A robot's flared plastic skirt is in two pieces, front and removable back. On the left flank something must bridge the seam from behind, carry the back's screws and seat a seal.

Heights are from the floor, depths from the skirt's centre.

- Skirt: 3 mm thick. Its outside runs straight from a plan of 704 x 639 mm with 228 mm corners at height 188 mm to 284 x 219 mm with 95 mm corners at 798 mm. The flanks close in by 6° toward the rear.
- The front piece ends 100 mm behind the centre; the back begins 1 mm farther on.
- The back's M4 screws: 113 mm behind the centre, at heights 290 and 520 mm, square to the skin.
- Foam tape 11 x 3 mm covers the seam from 95 to 106 mm, squeezed to 2 mm.
- A lip ends at 213 mm below; another strip begins at 590 mm above.
- A 100 N pull may come on one screw. Rain outside.
- Five a year.

From about 290 mm up the seam runs on a round corner whose radius shrinks with height, and below that the strip's rear part still reaches round onto it, so no flat or simply bent strip would lie against it. At five a year a print in PA12 powder gets that surface without a tool.

The strip follows the skirt's inside with a 0.15 mm gap for glue. It is 44 mm wide, measured from front to rear: 20 mm lie behind the fixed front piece, 15 of them glued, and 24 mm reach behind the back to take its screws. It stops 0.5 mm above the lip and 0.2 mm below the upper strip.

It is 7 mm thick, which gives room for 6 mm threaded inserts in 5 mm holes. A rebate 11 mm wide and 1.85 mm deep leaves the foam its 2 mm behind the skin, and 5.15 mm of material behind that. A 100 N pull, 18 mm from the glued edge, bends this section with about 10 MPa if 40 mm of its length shares it. PA12 bears that easily.

CAD program (build123d, mm):

```python
"""Left lap strip. The left one."""

import math
from functools import cache
from build123d import *

SHELL = 3
LEDGE_Z = 188
WAIST_Z = 798
BAND = (750, 690, 250)  # the band under the skirt, whose lip stands up inside it: width, depth and corner radius at its lower edge
BAND_LIP = 25
BOND = 0.15
SKIRT_FOOT, SKIRT_TOP = (704, 639, 228), (284, 219, 95)
FLANK_TAPER = 6  # band and skirt narrow toward the rear
SKIRT_EDGE = 12
BACK_SEAM = 100
BACK_SCREW_IN = 13
BACK_SCREW_Z = (290, 520, 740)
LAP_Y = (-20, 24)
LAP_T = 7
LAP_JOINT_Z = 590
SEAM_SEAL_Y = (-5, 6)
FOAM_SEAT = 2
UNDER = (Align.CENTER, Align.CENTER, Align.MAX)
CUT = Mode.SUBTRACT
KEEP = Mode.INTERSECT
HERE = Location()
UP = (0, 0, 1)
FRONT = (0, -1, 0)
BACK = (0, 1, 0)
LEFT = (1, 0, 0)


def cos(degrees):
    return math.cos(math.radians(degrees))


def tan(degrees):
    return math.tan(math.radians(degrees))


def facing(at, out, x_dir=None):
    """A place whose z points along out."""
    return Plane(at, x_dir=x_dir or (BACK if abs(Vector(out).X) > 0.9 else LEFT), z_dir=out).location


def mirrored(place):
    """The same place on the robot's other side."""
    p = Plane(place)
    return Plane((-p.origin.X, p.origin.Y, p.origin.Z), x_dir=(p.x_dir.X, -p.x_dir.Y, -p.x_dir.Z), z_dir=(-p.z_dir.X, p.z_dir.Y, p.z_dir.Z)).location


def both(*places):
    return [*places, *map(mirrored, places)]


def sunk(places, depth):
    return [p * Pos(0, 0, -depth) for p in places]


def holes(d, depth, places, above=0.0):
    """Holes down from each place, begun that far above it."""
    with Locations(*sunk(places, -above)):
        Cylinder(d / 2, depth + above, align=UNDER, mode=CUT)


def block(x, y, z, mode=Mode.ADD, at=HERE):
    """A box from and to in x, y and z."""
    with Locations(at * Pos(sum(x) / 2, sum(y) / 2, sum(z) / 2)):
        Box(x[1] - x[0], y[1] - y[0], z[1] - z[0], mode=mode)


def about(size):
    return -size / 2, size / 2


def outline(plane, points, radius=0.0, grow=0.0):
    with BuildSketch(plane) as sketch:
        Polygon(*points, align=None)
        if radius:
            fillet(sketch.vertices(), radius)
        if grow:
            offset(amount=grow, kind=Kind.ARC)
    return sketch.sketch


SKIRT_RUN = (SKIRT_FOOT[1] - SKIRT_TOP[1]) / 2 / (WAIST_Z - LEDGE_Z)
SKIRT_LEAN = math.degrees(math.atan(SKIRT_RUN))


def corner_centres(width, depth, radius):
    """x of the front and of the rear corners' centres, and their y."""
    x, y = width / 2 - radius, depth / 2 - radius
    return x, x - 2 * y * tan(FLANK_TAPER), y


def plan(size, z, less=0.0):
    """The skirt's outline at height z, drawn in by less."""
    front, rear, y = corner_centres(*size)
    return outline(Plane.XY.offset(z), [(-front, -y), (front, -y), (rear, y), (-rear, y)], grow=size[2] - less)


def on_skirt(z, turn):
    """A place on the skirt, with z outward and y up the slope; turn 0 is the front, 90 the left, 180 the rear, and the corner lies between these two."""
    ends = []
    for size, height in ((SKIRT_FOOT, LEDGE_Z), (SKIRT_TOP, WAIST_Z)):
        front, rear, y = corner_centres(*size)
        middle = {0: Vector(0, -y), 90: Vector((front + rear) / 2, 0), 180: Vector(0, y)}.get(turn, Vector(rear, y))
        ends.append(middle + (out := Vector(FRONT).rotate(Axis.Z, turn + FLANK_TAPER * (turn == 90))) * size[2] + Vector(0, 0, height))
    slope, level = ends[1] - ends[0], Vector(UP).cross(out)
    return facing(ends[0] + slope * ((z - LEDGE_Z) / slope.Z), level.cross(slope), level)


def skirt_size(z):
    return [a + (b - a) * (z - LEDGE_Z) / (WAIST_Z - LEDGE_Z) for a, b in zip(SKIRT_FOOT, SKIRT_TOP)]


def behind_seam(z):
    size = skirt_size(z)
    return on_skirt(z, 90 + math.degrees(math.asin((BACK_SEAM + BACK_SCREW_IN - corner_centres(*size)[2]) / size[2])))


LAP_SCREWS = [behind_seam(z) for z in BACK_SCREW_Z]


def skirt_cone(low, high, inset):
    """Four flats and four corners, ruled from one height to another."""
    ends = [plan(skirt_size(z), z, inset / cos(SKIRT_LEAN)).face() for z in (low, high)]
    sides = [Face(Wire.make_polygon([a @ 0, a @ 1, b @ 1, b @ 0])) if a.geom_type == GeomType.LINE else Face.make_surface_from_curves(a, b) for a, b in zip(*(end.edges() for end in ends))]
    return Solid(Shell(ends + sides))


@cache
def skirt_core(inset, foot_z):
    """The skirt's plain form from foot_z up, its sides and top drawn in by inset."""
    with BuildPart() as part:
        add(skirt_cone(foot_z, WAIST_Z - inset, inset))
        fillet(part.faces().sort_by(Axis.Z)[-1].edges(), SKIRT_EDGE - inset)
    return part.part


LAP_FOOT_Z = LEDGE_Z + BAND_LIP + 0.5


def along_seam(insets, y):
    """A strip behind the seam, from the band's lip over the top."""
    with BuildPart() as part:
        add(skirt_core(insets[0], LAP_FOOT_Z))
        add(skirt_core(insets[1], LAP_FOOT_Z - 1), mode=CUT)
        block(about(BAND[0]), [BACK_SEAM + v for v in y], (0, WAIST_Z), KEEP)
    return part.part


@cache
def seam_lap():
    """It is glued behind the skirt's edge, and the back is screwed to it."""
    with BuildPart() as part:
        add(along_seam((SHELL + BOND, SHELL + BOND + LAP_T), LAP_Y))
        add(along_seam((0, SHELL + FOAM_SEAT), SEAM_SEAL_Y), mode=CUT)
        holes(5, 2 * LAP_T, both(*LAP_SCREWS))
    return part.part


with BuildPart() as part:
    add(seam_lap())
    block((0, BAND[0]), about(BAND[1]), (0, LAP_JOINT_Z - 0.2), KEEP)

result = part.part
```
